When a hotel robot backs into its dock, two sprung pins touch it and charge the battery. We need the piece that each pin touches.

- Current: 5 A for hours, at 29.2 V.
- The pin has a 2 mm tip and may land 4 mm off centre in any direction.
- The piece sits in the robot's plastic skirt. The wall there is 3 mm thick with a 5.5 mm hole, in a round recess of 12.8 mm. The skin round the recess stands up to 3.3 mm above the seat, and the pin must meet metal first.
- Inside, a ring terminal for M5, 0.8 mm thick, is clamped between two thin M5 nuts, each about 2.7 mm high. There is 20 mm of free depth behind the wall.
- Floors are mopped, and the robot docks several times a day.
- Each robot has two, so 4,000 a year.

A headed stud fits this: the head is the contact and the shank is both fixing and terminal. It's a plain turned shape, so I make it from free-cutting brass C360, which conducts well and turns quickly. Nickel plating keeps the face from tarnishing on wet floors.

The tip's edge can land 4 + 1 = 5 mm from the centre. A 12 mm head with a 0.5 mm chamfer has a flat of 5.5 mm radius, and it leaves 0.4 mm all round in the recess. The head is 4 mm thick, so it stands at least 0.7 mm proud of the skin.

The M5 shank is 16 mm long. Wall, two nuts and terminal take 3 + 2.7 + 0.8 + 2.7 = 9.2 mm of that, and the end stays 13 mm behind the wall, inside the free depth. Its core of about 13 mm² carries 5 A at 0.4 A/mm², so it stays cool.

The part in CadQuery (millimetres):

```python
"""Charging contact."""

import cadquery as cq

CONTACT_D = 12
CONTACT_HEAD = 4
CONTACT_STUD = 16
CHAMFER = 0.5

result = (
    cq.Workplane("XY", origin=(0, 0, -CONTACT_HEAD))
    .circle(CONTACT_D / 2)
    .extrude(CONTACT_HEAD)
    .faces(">Z")
    .workplane()
    .circle(2.5)
    .extrude(CONTACT_STUD)
    .faces("<Z or >Z")
    .edges()
    .chamfer(CHAMFER)
)
```
